This screw throttles the air that brakes a pneumatic piston. A fitter sets it with a 3 mm screwdriver while the machine is under pressure, up to 12 bar, and the setting must hold through vibration.

Measure from the sharp edge of its seat, a 2.5 mm hole, outward. The air comes in from the side, through a 3 mm hole centred at 2.0 mm, and leaves through the seat. An M5 × 0.5 thread runs from 1.2 to 8.5 mm. Beyond it the hole widens to 8 mm, open to the outside. A circlip's inner face stands at 13.0 mm and must stop the screw from being wound out. Travel from shut to the clip is to be 1.25 mm. The usual setting is a quarter of a millimetre open, so the opening has to grow gently there. No air may leak past to the outside; an O-ring 6 × 1 is in stock. Wash water reaches the outer end. Yearly need: 6,000.

Fine control comes from the cone and the thread together. A 60 degree cone on the 2.5 mm seat, moved 0.5 mm a turn, opens about 0.9 mm² in the first half turn.

From the seat line to the outer end the needle measures 11.75 mm, which leaves exactly 1.25 mm to the circlip. The underside of the head sits 0.25 mm clear of the step in the bore when the cone shuts, so the cone always seats first.

The 7.9 mm head carries the O-ring in a groove 6.4 mm in diameter. The ring keeps the air in, and its friction holds the setting. The screwdriver slot is 1.5 mm deep, deeper than the land above the groove. It is therefore only 4.5 mm long: cut right across, it would open the groove.

Brass C360 turns cleanly, does not rust and runs well in an aluminium thread. Cone, thread and head are cut in one chucking, so they share an axis, and the slot is milled afterwards.

The part in build123d (millimetres):

```python
"""Cushion needle."""

from math import radians, tan
from build123d import *

CAP_PORT_FACE = 26.2
NEEDLE_D = 5
SEAT_D, SEAT_X = 2.5, 11.7
NEEDLE_LIFT = 1.25
NEEDLE_HEAD_L, NEEDLE_GROOVE_D, NEEDLE_GROOVE_W = 3, 6.4, 1.4  # for O-ring 6 x 1
NEEDLE_THREAD_FROM, NEEDLE_RELIEF, NEEDLE_RELIEF_D = 2, 1, 4.2
NEEDLE_TIP_D, NEEDLE_NECK_D, NEEDLE_HEAD_D, NEEDLE_CONE = 1, 3.2, 7.9, 60
SLOT_L, SLOT_W, SLOT_DEPTH = 4.5, 1, 1.5  # for a 3 mm screwdriver
CLIP_T = 0.8
CLIP_FROM = 0.7
NEEDLE_L = CAP_PORT_FACE - CLIP_FROM - CLIP_T - NEEDLE_LIFT - SEAT_X
CUT = Mode.SUBTRACT


def outline(corners, plane=Plane.XY):
    """A sketch through corners (u, v) or (u, v, radius)."""
    with BuildSketch(plane) as sketch:
        with BuildLine():
            Polyline(*[c[:2] for c in corners], close=True)
        make_face()
        for u, v, *radius in corners:
            if radius and radius[0]:
                fillet(sketch.vertices().sort_by_distance((u, v, 0))[0], radius[0])
    return sketch.sketch


def half_section(corners):
    """The sketch that a round piece is revolved from; corners are (diameter, z)."""
    return outline([(d / 2, *rest) for d, *rest in corners], Plane.XZ)


def needle_corners():
    """From the tip up; z = 0 is where the cone shuts on its seat."""
    head, top, start = NEEDLE_L - NEEDLE_HEAD_L, NEEDLE_L, NEEDLE_THREAD_FROM
    land, relief = (NEEDLE_HEAD_L - NEEDLE_GROOVE_W) / 2, head - NEEDLE_RELIEF
    tip, neck = ((d - SEAT_D) / 2 / tan(radians(NEEDLE_CONE / 2)) for d in (NEEDLE_TIP_D, NEEDLE_NECK_D))
    return [(0, tip), (NEEDLE_TIP_D, tip), (NEEDLE_NECK_D, neck), (NEEDLE_NECK_D, start),
            (NEEDLE_RELIEF_D, start), (NEEDLE_D, start + (NEEDLE_D - NEEDLE_RELIEF_D) / 2), (NEEDLE_D, relief), (NEEDLE_RELIEF_D, relief), (NEEDLE_RELIEF_D, head),
            (NEEDLE_HEAD_D, head), (NEEDLE_HEAD_D, head + land), (NEEDLE_GROOVE_D, head + land), (NEEDLE_GROOVE_D, top - land), (NEEDLE_HEAD_D, top - land),
            (NEEDLE_HEAD_D, top), (0, top)]


with BuildPart() as needle:
    revolve(half_section(needle_corners()))
    with BuildSketch(Plane.XY.offset(NEEDLE_L)):
        SlotOverall(SLOT_L, SLOT_W)
    extrude(amount=-SLOT_DEPTH, mode=CUT)

result = needle.part
```
